- Fixed housing under a six-axis arm; dry indoor use; 400 yearly.
- Datum: swing axis, table face z=0, x forward, mm.
- Table: four M10 (±80,±80); Ø6 dowels (0,±86).
- Reducer, seat z=208: pilot Ø115, flange Ø147, twelve M5 on Ø132, Ø5 dowel at radius 66, 15°.
- Motor 80 square, 80.4 behind axis, bottom z=15.5; leaves rearward on its plate, 86 wide, z=139.5–145.5.
- Top ring, z=231: Ø216/181, four M3 on Ø197 at 45°, Ø6 setting pin x=−98.5.
- Stop: two Ø14×40 tubes, radius 82, ±144°; slider between, M3 at 170°; 20 kN in a crash. The arm's dog strikes the slider and sweeps radius 75–89 down to z=223.
- Rear plate, x=−150: 116 wide, z=8–192; M4 at y=±52.5, z=18/92/163.
- Bottom lid Ø148, screw heads above z=0: four M3 on Ø136 at 45°.
- Downward face z=14: bracket M3 (20,±5.2), earth M4 (46,0); harness ties alongside.
- Transport brackets, y=±94: M6 at x=−4/28, z=190.
- Tilting 840 N m at the table, turning 281 N m.

The housing must enclose a motor, carry a reducer on a stiff deck and take a crash, and much of its inside is never machined. A cored sand casting in A356 does this at 400 a year without costly tools.

Walls are 5 mm with 1.2° draft; machined faces get 2 mm of stock or more. The deck is 10 mm thick, which gives the reducer's M5 screws 1.8 diameters of thread. A bay behind the reducer holds the slider and tubes, and the metal left at its ends forms the abutments that take the 20 kN.

The foot is 190 mm wide and 19 to 21 mm thick, with seats for the M10 heads at z=17. The arm's second axis, at z=380, tilts with 395 N m and also pushes sideways as it swings the arm: with the mass taken at the elbow, 340 mm out, by 395 / 0.34 = 1.16 kN. At the table that makes 395 + 1160 × 0.38 = 840 N m, which pulls 840 / 0.16 / 2 = 2.6 kN on each of two screws.

The mould parts at y=0, and a flat face along its pull would not leave the sand. The foot's edges and the box's underside therefore lean 1.2°, which adds up to 2 mm of metal towards y=0. The rear face, the sole and the face under the top ring lean as much, with 2 to 4.6 mm of stock, and are milled flat at x=−150, z=0 and z=231. Raised pads under the M10 heads, 3 mm high when raw, would be undercuts. Instead, the foot's top falls from z=21 at y=0 to z=19 at its sides, and Ø18 seats for the screw heads are cut to z=17 from below, through their holes.

A box at the back has an opening 89 mm wide, so the 80 mm motor slides out rearward on its 86 mm plate, with 1.5 mm to spare on each side. The floor opening is Ø124. Two cast bars 8 mm square reach into it from the sides and take cable ties, which saves separate brackets there.

The model, in CadQuery:

```python
"""Base."""

import math
import cadquery as cq


def polar(r, angle, at=(0, 0)):
    return at[0] + r * math.cos(math.radians(angle)), at[1] + r * math.sin(math.radians(angle))


def bolt_circle(d, count, start=0):
    return [polar(d / 2, start + 360 * k / count) for k in range(count)]


def corners(u, v, at=(0, 0)):
    return [(at[0] + a, at[1] + b) for a, b in ((u, v), (-u, v), (-u, -v), (u, -v))]


def shifted(points, at):
    return [(u + at[0], v + at[1]) for u, v in points]


WALL = 5  # castings
DRAFT = 1.2  # degrees, from the middle plane of each casting
STOCK = 2  # on cast faces that are machined
SEAM = 0.5  # gap round a let-in cover
LEAD_IN = 0.5
FAR = 125  # beyond the widest link
FOOT, FOOT_H, FOOT_R = 190, 19, 12  # at its sides; it grows by the draft towards the parting plane
BASE_TOP = 231
BASE_ROWS = [(4, -83, 83, 83, 3.8), (50, -84, 84, 84, 3.8), (100, -85, 85, 85, 3.8), (145, -86, 86, 86, 3.8), (175, -87, 87, 87, 3.7),
             (195, -91, 91, 91, 3.2), (210, -99, 99, 99, 2.4), (222, -104, 104, 104, 2.1), (BASE_TOP + STOCK, -106, 106, 106, 2)]
BOX_X, BOX_ROOT = -150, -50
BOX_RIM, BOX_BOSS, BOX_BOSS_L = 6, (9, 14), 12  # the rim is cored out between the bosses of the plate's screws
BOX_HALF, BOX_ROOT_HALF = 58, 64
BOX_RAW, BOX_RAW_HALF = -160, 57.4  # the box is drawn on past its rear face, and cut back to the stock
BOX_FLOOR, BOX_EAVES, BOX_ROOF, BOX_ARCH, BOX_EDGE = 8, 171, 192, 100, 8
RING_R = 108
PITCH = {3: 0.5, 4: 0.7, 6: 1}
CLEAR = {10: 11}  # ISO 273
THREAD_DEPTH = {3: 8, 4: 8, 6: 9}  # blind
DOWEL_PLAY = 0.02  # of the reamers, for retaining compound
REDUCER_PILOT, REDUCER_BOLT_D, REDUCER_BOLTS = 115, 5, bolt_circle(132, 12)
PIN_D, PIN_AT = 5, polar(66, 15)  # one dowel clocks the housing
SETTING_PIN = (6, 98.5)
J1_STOP_R, DECK_D, ABUTMENT_AT = 82, 150, 107  # the abutments begin this many degrees from the front
CRUSH_D = 14
CRUSH_L = 40
CRUSH_AT = 144
CRUSH_PLAY = 0.3
CRUSH_ROOM = 23
SLIDER_R = (74, 91.5)
SLIDER_SCREW = polar(J1_STOP_R, 170)
J1_SEAT, DECK_T = 208, 10
FOOT_BOLTS, FOOT_DOWELS, FOOT_DOWEL_D, FOOT_DOWEL_DEPTH = corners(80, 80), [(0, 86), (0, -86)], 6, 9
FOOT_SEAT, FOOT_SEAT_D = FOOT_H - STOCK, 18  # of the screw heads, cut from below through their holes
FLOOR_OPENING, FLOOR_COVER, FLOOR_RECESS, FLOOR_SCREWS = 124, 148, 4, bolt_circle(136, 4, 45)
LIFT_PAD, LIFT_PAD_Y, LIFT_PAD_X, LIFT_PAD_Z, LIFT_HOLES = (58, 22), 94, 12, 190, [(-16, 0), (16, 0)]
BACK_RIB, BACK_RIB_W = (-107, -85, 186, BASE_TOP + STOCK - SEAM), 26  # from the box's roof up to the ring
RING_BORE, RING_SCREWS = 181, bolt_circle(197, 4, 45)
REBATE = 2
PANEL_GASKET_W = 3.5
PANEL_SCREWS = [(y, z) for y in (-52.5, 52.5) for z in (18, 92, 163)]
BRACKET_HOLES = [(0, 5.2), (0, -5.2)]
FLOOR_LUG, FLOOR_LUG_SEAT, FLOOR_LUG_T, FLOOR_ANGLE = (15.5, 90, -10, 10), 14, 8, (20, 0)  # in the base, for the cable angle and the earth screw
TIE_BAR, TIE_BAR_X, TIE_BAR_END = 8, -22, 26  # a square bar on each side of the floor opening, for cable ties
EARTH_AT = (46, 0)  # M4


def level(z):
    return cq.Plane((0, 0, z), (1, 0, 0), (0, 0, 1))


def under(z):
    return cq.Plane((0, 0, z), (1, 0, 0), (0, 0, -1))


def flank(y, x=0, z=0):
    """A face that looks out to the left (y > 0) or right; its second axis points down on the left, up on the right."""
    return cq.Plane((x, y, z), (1, 0, 0), (0, math.copysign(1, y), 0))


def front(x, z=0):
    return cq.Plane((x, 0, z), (0, 1, 0), (1, 0, 0))


def back(x, z=0):
    return cq.Plane((x, 0, z), (0, -1, 0), (-1, 0, 0))


def wrap(circles, inset=0):
    """Arcs and their common tangents, anticlockwise round the circles."""
    rounds = [(x, y, r - inset) for x, y, r in circles]
    tangents = []
    for (ax, ay, ra), (bx, by, rb) in zip(rounds, rounds[1:] + rounds[:1]):
        run = math.hypot(bx - ax, by - ay)
        angle = math.degrees(math.atan2(by - ay, bx - ax) + math.asin((ra - rb) / run))
        start, end = polar(ra, angle - 90, (ax, ay)), polar(rb, angle - 90, (bx, by))
        tangents.append((cq.Vector(*start), cq.Vector(*end), cq.Vector(*polar(1, angle))))
    edges = []
    for (start, end, way), following in zip(tangents, tangents[1:] + tangents[:1]):
        edges.append(cq.Edge.makeLine(start, end))
        edges.append(cq.Edge.makeTangentArc(end, way, following[0]))
    return cq.Sketch().face(cq.Wire.assembleEdges(edges))


def oblong(u0, u1, v0, v1, r):
    outline = cq.Sketch().rect(u1 - u0, v1 - v0).vertices().fillet(r)
    return outline.moved(cq.Location(cq.Vector((u0 + u1) / 2, (v0 + v1) / 2, 0)))


def discs(d, points=((0, 0),)):
    return cq.Sketch().push(points).circle(d / 2)


def sector(r0, r1, half, middle=0):
    """Part of a ring, that many degrees to each side of its middle."""
    first, last = middle - half, middle + half
    return (
        cq.Sketch()
        .segment(polar(r0, first), polar(r1, first))
        .arc(polar(r1, first), polar(r1, middle), polar(r1, last))
        .segment(polar(r1, last), polar(r0, last))
        .arc(polar(r0, last), polar(r0, middle), polar(r0, first))
        .assemble()
    )


def loft_section(row):
    """One row of a loft: two halves that lean in from the parting plane by the draft."""
    station, low, high, half, fullness = row
    lean, steps, halves = math.tan(math.radians(DRAFT)), 20, []
    for hand in (1, -1):
        points = []
        for c, s in (polar(1, 180 * k / steps) for k in range(steps + 1)):
            reach = (abs(c) ** fullness + abs(s) ** fullness) ** (-1 / fullness)
            y = half * reach * s
            points.append(cq.Vector((low + high) / 2 + hand * ((high - low) / 2 - lean * y) * reach * c, hand * y, station))
        ways = [cq.Vector(-lean * hand, way * hand, 0) * (half * math.pi / steps) for way in (1, -1)]
        halves.append(cq.Edge.makeSpline(points, tangents=ways, parameters=list(range(steps + 1)), scale=False))
    return cq.Wire.assembleEdges(halves)


def inside(rows, wall):
    return [(station, low + wall, high - wall, half - wall, fullness) for station, low, high, half, fullness in rows]


def evened(rows, count=24):
    """Rows at even steps, on curves that pass through the given ones without overshoot."""
    steps = [math.hypot(b[0] - a[0], max(abs(v - u) for u, v in zip(a[1:4], b[1:4]))) for a, b in zip(rows, rows[1:])]
    rates = [[(v - u) / h for u, v in zip(a, b)] for a, b, h in zip(rows, rows[1:], steps)]
    slopes = [rates[0], *([2 * p * q / (p + q) if p * q > 0 else 0 for p, q in zip(a, b)] for a, b in zip(rates, rates[1:])), rates[-1]]
    for i in range(count):
        run, k = i * sum(steps) / (count - 1), 0
        while k < len(steps) - 1 and run > steps[k]:
            run, k = run - steps[k], k + 1
        t, h = run / steps[k], steps[k]
        yield [(1 + 2 * t) * (1 - t) ** 2 * a + t * (1 - t) ** 2 * h * p + t * t * (3 - 2 * t) * b + t * t * (t - 1) * h * q
               for a, b, p, q in zip(rows[k], rows[k + 1], slopes[k], slopes[k + 1])]


def lofted(rows):
    return cq.Workplane(obj=cq.Solid.makeLoft([loft_section(row) for row in evened(sorted(rows))]))


def draft_rise(run):
    """What a leaning face gains over this way towards the parting plane."""
    return run * math.tan(math.radians(DRAFT))


def prism(plane, outline, height):
    return cq.Workplane(plane).placeSketch(outline).extrude(height)


def bridge(plane, start, end, run):
    """From one outline on the plane to another at a distance."""
    return cq.Workplane(plane).placeSketch(start, end.moved(cq.Location(cq.Vector(0, 0, run)))).loft()


def tapered(plane, bounds, r, height, taper):
    """A rounded block whose sides lean in by the taper."""
    u0, u1, v0, v1 = bounds
    inset = height * math.tan(math.radians(taper))
    return bridge(plane, oblong(u0, u1, v0, v1, r), oblong(u0 + inset, u1 - inset, v0 + inset, v1 - inset, r - inset), height)


def pocket(body, floor, outline, height=60):
    """Takes away what stands on the floor within the outline."""
    return body.cut(prism(floor, outline, height))


def cut_draft(body, face):
    """Cuts a raw face back to two that lean in from the parting plane and stay outside the given one."""
    origin = face.origin + face.zDir * draft_rise(FAR)
    across = cq.Vector(0, 1, 0).cross(face.zDir)
    for hand in (1, -1):
        leaning = cq.Plane(origin, across, face.zDir + cq.Vector(0, hand * draft_rise(1), 0))
        body = pocket(body, leaning, discs(400))
    return body


def drill(body, face, points, d, depth):
    return body.cut(prism(face, discs(d, points), -depth))


def seat(body, z, d, depth):
    """A fitting bore with its lead-in."""
    body = drill(body, level(z), [(0, 0)], d, depth)
    return body.cut(cq.Workplane(obj=cq.Solid.makeCone(d / 2, d / 2 + LEAD_IN, LEAD_IN, cq.Vector(0, 0, z - LEAD_IN), cq.Vector(0, 0, 1))))


def tap(body, face, points, m, run_out=3):
    """Blind threads, drilled some pitches deeper."""
    depth = THREAD_DEPTH[m]
    body = drill(body, face, points, m, depth)
    return drill(body, face, points, m - PITCH[m], depth + run_out * PITCH[m])


def ream(body, face, points, d, depth):
    """Blind dowel holes."""
    body = drill(body, face, points, d + DOWEL_PLAY, depth)
    return drill(body, face, points, d - 0.2, depth + 1)


def centred(size, r):
    return oblong(-size[0] / 2, size[0] / 2, -size[1] / 2, size[1] / 2, r)


def arc_groove(r, width, end):
    r0, r1 = r - width / 2, r + width / 2
    return (
        cq.Sketch()
        .arc(polar(r1, -end), polar(r1, 0), polar(r1, end))
        .arc(polar(r1, end), polar(width / 2, end + 90, polar(r, end)), polar(r0, end))
        .arc(polar(r0, end), polar(r0, 0), polar(r0, -end))
        .arc(polar(r0, -end), polar(width / 2, -end - 90, polar(r, -end)), polar(r1, -end))
        .assemble()
    )


def j1_deck():
    """The reducer's seat, and the groove round it as far as the abutments."""
    return [arc_groove(J1_STOP_R, RING_BORE - 2 * J1_STOP_R, ABUTMENT_AT), discs(DECK_D)]


def crush_rooms(width, corner):
    room = centred((width, CRUSH_L + CRUSH_PLAY), corner).moved(cq.Location(cq.Vector(J1_STOP_R, 0, 0)))
    return [room.moved(cq.Location(cq.Vector(0, 0, 0), cq.Vector(0, 0, 1), hand * CRUSH_AT)) for hand in (1, -1)]


def stop_bay():
    """Behind the reducer: the slider's way, and room for the tubes' folds."""
    return [sector(J1_STOP_R - CRUSH_ROOM, SLIDER_R[1] + SEAM, 180 - CRUSH_AT, 180), *crush_rooms(CRUSH_ROOM, 4.2)]


def box_section(half=BOX_HALF, wall=0, keel=False):
    """With a keel, the underside leans in from the parting plane."""
    y, eaves = half - BOX_EDGE, BOX_EAVES - (half - BOX_HALF) / 2
    middle = [(0, BOX_FLOOR + BOX_EDGE - draft_rise(y), BOX_EDGE)] * keel
    return wrap([(y, BOX_FLOOR + BOX_EDGE, BOX_EDGE), (y, eaves, BOX_EDGE), (0, BOX_ROOF - BOX_ARCH, BOX_ARCH),
                 (-y, eaves, BOX_EDGE), (-y, BOX_FLOOR + BOX_EDGE, BOX_EDGE), *middle], wall)


def box_opening(grow=0):
    return wrap([(37, 22, 7.5), (23, 158, 21.5), (-23, 158, 21.5), (-37, 22, 7.5)], -grow)


def floor_lug_face():
    return oblong(4, 58, -18, 18, 7)


def lift_pad(hand, depth=0):
    return flank(hand * (LIFT_PAD_Y - depth), LIFT_PAD_X, LIFT_PAD_Z)


def foot_shape():
    """One half leans in from the parting plane and is rounded, then mirrored."""
    rise = draft_rise(FOOT / 2)
    return (
        cq.Workplane("XZ")
        .center(0, (FOOT_H - STOCK) / 2)
        .rect(FOOT + 2 * rise, FOOT_H + STOCK + 2 * rise)
        .workplane(offset=FOOT / 2)
        .rect(FOOT, FOOT_H + STOCK)
        .loft()
        .faces("<Y").edges("|Z").fillet(FOOT_R)  # upright corners
        .faces(">Z").edges("not >Y").fillet(3)  # round the top, but for the parting plane
        .mirror("XZ", union=True)
    )


def base_skin():
    skin = lofted(BASE_ROWS).faces(">Z").wires().toPending().extrude(3 * STOCK)
    skin = skin.union(bridge(front(BOX_RAW), box_section(BOX_RAW_HALF, keel=True), box_section(BOX_ROOT_HALF, keel=True), BOX_ROOT - BOX_RAW))
    for face in (level(BASE_TOP + STOCK), back(BOX_X - STOCK, BOX_ROOF / 2)):
        skin = cut_draft(skin, face)
    skin = skin.union(tapered(cq.Plane.named("XZ"), BACK_RIB, 1, BACK_RIB_W / 2, DRAFT).mirror("XZ", union=True))
    skin = skin.union(foot_shape())
    u, v = LIFT_PAD[0] / 2, LIFT_PAD[1] / 2
    for hand in (1, -1):
        skin = skin.union(tapered(lift_pad(hand, 11), (-u, u, -v, v), 6, 11, 8))
    return skin


def base_core():
    core = lofted(inside(BASE_ROWS, WALL))
    core = core.intersect(cq.Workplane("XY", origin=(0, 0, 12)).box(2 * FAR, 2 * FAR, J1_SEAT - DECK_T - 12, centered=(True, True, False)))
    core = core.union(bridge(front(BOX_X + BOX_RIM), box_section(wall=WALL), box_section(BOX_ROOT_HALF, WALL), BOX_ROOT - BOX_X - BOX_RIM))
    for y, z in PANEL_SCREWS:
        core = pocket(core, back(BOX_X), centred(BOX_BOSS, 2).moved(cq.Location(cq.Vector(y, z, 0))), -BOX_BOSS_L)
    for hand in (1, -1):
        core = pocket(core, lift_pad(hand, 16), centred((52, 24), 6))
    core = (
        core
        .union(prism(front(BOX_RAW), box_opening(), 27))
        .union(prism(front(BOX_RAW), box_opening(PANEL_GASKET_W), BOX_X - BOX_RAW + REBATE))
        .union(prism(level(-2 * STOCK - 1), discs(FLOOR_OPENING), 22))
        .union(prism(level(J1_SEAT - DECK_T), discs(REDUCER_PILOT - 2 * STOCK), DECK_T + STOCK))
        .union(prism(level(J1_SEAT + STOCK), discs(RING_BORE - 2 * STOCK), BASE_TOP - J1_SEAT + 2 * STOCK))
    )
    for hand in (1, -1):
        core = pocket(core, level(J1_SEAT + STOCK), sector(DECK_D / 2 - STOCK, RING_R, 12.5, hand * (ABUTMENT_AT + 13.5)), CRUSH_D)
    core = pocket(core, level(FLOOR_LUG_SEAT - STOCK), oblong(*FLOOR_LUG, 3), FLOOR_LUG_T + STOCK)
    for hand in (1, -1):
        core = pocket(core, flank(hand * TIE_BAR_END, TIE_BAR_X, FLOOR_LUG_SEAT), centred((TIE_BAR, TIE_BAR), 1.5), FAR)
    return core


def make_base():
    base = base_skin().cut(base_core())
    # mounting face
    base = pocket(base, under(0), discs(300))
    base = pocket(base, under(FLOOR_RECESS), discs(FLOOR_COVER + 2 * SEAM))
    base = drill(base, under(FLOOR_RECESS), FLOOR_SCREWS, 3, 9)
    base = ream(base, under(0), FOOT_DOWELS, FOOT_DOWEL_D, FOOT_DOWEL_DEPTH + 1)
    base = pocket(base, level(FOOT_SEAT), discs(FOOT_SEAT_D, FOOT_BOLTS))
    base = drill(base, level(FOOT_SEAT), FOOT_BOLTS, CLEAR[10], FOOT_SEAT)
    base = pocket(base, under(FLOOR_LUG_SEAT), floor_lug_face())
    base = drill(base, under(FLOOR_LUG_SEAT), shifted(BRACKET_HOLES, FLOOR_ANGLE), 3, FLOOR_LUG_T)
    base = drill(base, under(FLOOR_LUG_SEAT), [EARTH_AT], 4, FLOOR_LUG_T)
    # J1 deck
    base = pocket(base, level(BASE_TOP), discs(300))
    base = pocket(base, level(J1_SEAT + CRUSH_D), discs(RING_BORE + 2 * SEAM))
    for outline in j1_deck() + stop_bay():
        base = pocket(base, level(J1_SEAT), outline)
    base = seat(base, J1_SEAT, REDUCER_PILOT, DECK_T)
    base = drill(base, level(J1_SEAT), REDUCER_BOLTS, REDUCER_BOLT_D, DECK_T)
    base = drill(base, level(J1_SEAT), [PIN_AT], PIN_D + DOWEL_PLAY, DECK_T)
    base = drill(base, level(J1_SEAT), [SLIDER_SCREW], 3, DECK_T)
    base = ream(base, level(BASE_TOP), [(-SETTING_PIN[1], 0)], SETTING_PIN[0], 6)
    base = tap(base, level(BASE_TOP), RING_SCREWS, 3)
    # connector face, and the pads for the transport bracket
    base = pocket(base, back(BOX_X, BOX_ROOF / 2), discs(300))
    base = tap(base, back(BOX_X), PANEL_SCREWS, 4)
    for hand in (1, -1):
        base = tap(base, lift_pad(hand), LIFT_HOLES, 6)
    return base


result = make_base()
```
